A stair climber's rubber track is a 45 mm wide toothed belt, and its lower run needs something to slide on and to keep it in line. The belt has nylon-faced teeth 2.5 mm high on its inner side and moves at 73 mm/s. Stair noses press it upward, at worst with 1.9 kN in one place. The support above is a 634 mm long steel box tube, 40 mm wide, whose middle lies 8 mm inboard of the belt's. It has 6.6 mm holes for M5 screws on its middle line, at 41, 225, 409 and 593 mm from one end. The tooth tips must run 8.5 mm below the tube. A side plate stands 28 mm inboard of the belt's middle. Water and grit get in. We need 600 a year.

Nylon-faced teeth slide well on acetal, which needs no grease and doesn't mind water. At 600 a year, strip stock that is sawn, channelled and drilled needs no mould.

The strip is 56 x 12 mm. A channel 46 mm wide and 3.5 mm deep leaves the required 8.5 mm under the teeth and gives the belt 0.5 mm a side. Its lips stand 1 mm higher than the teeth, so they guide the belt's body too. The inboard lip is 4 mm wide and the outboard one 6, which keeps the strip 1 mm off the side plate.

Both ends are ramped at 45 degrees, so that teeth arriving from a wheel don't catch an edge. The countersinks are 13.2 mm wide and set the screw heads 1 mm below the sliding face, out of the teeth's way as it wears.

The model, in CadQuery:

```python
"""Track guide.

x points down to the belt, y inboard, and z along the tube from its end.
The origin is in the middle of the strip's thickness and width, 1 mm outboard of the belt's middle.
"""

import math
import cadquery as cq

CLEAR = {2: 2.4, 3: 3.4, 4: 4.5, 5: 5.5, 6: 6.6, 8: 9, 10: 10.5}  # ISO 273


def tan(a):
    return math.tan(math.radians(a))


def box_section(w, h, wall, r=2):
    return {"type": "box", "w": w, "h": h, "wall": wall, "r": r}


INNER_Y = 105
INNER_T = 2
TRACK_Y, TRACK_W = 135, 45
BAY_Y = INNER_Y + INNER_T
GUIDE_X = (66, 700)
GUIDE, GUIDE_T, GUIDE_CHANNEL = {"type": "rect", "w": 12, "h": 56}, 8.5, TRACK_W + 1  # its lips keep the track in line
GUIDE_CARRIER = box_section(20, 40, 1.5)
GUIDE_MIDDLE, CARRIER_MIDDLE = TRACK_Y + 1, BAY_Y + GUIDE_CARRIER["h"] / 2
GUIDE_RAMP = 45
GUIDE_SINK = 13.2
GUIDE_SCREWS = (41, 225, 409, 593)
length = GUIDE_X[1] - GUIDE_X[0]
screws = GUIDE_SCREWS

half, lip = GUIDE["w"] / 2, GUIDE["w"] - GUIDE_T
under, over = GUIDE_T * tan(GUIDE_RAMP), lip * tan(GUIDE_RAMP)
channel = (
    cq.Workplane("XY")
    .box(2 * lip, GUIDE_CHANNEL, length, centered=(True, True, False))
    .translate((half, GUIDE_MIDDLE - TRACK_Y, 0))
)
guide = (
    cq.Workplane("XZ")
    .polyline([(-half, -under), (half, over), (half, length - over), (-half, length + under)])
    .close()
    .extrude(GUIDE["h"] / 2, both=True)
    .cut(channel)
    .copyWorkplane(cq.Workplane("YZ", origin=(half - lip, 0, 0)))
    .pushPoints([(GUIDE_MIDDLE - CARRIER_MIDDLE, z) for z in screws])
    .cskHole(CLEAR[5], GUIDE_SINK, 90)
)

result = guide
```
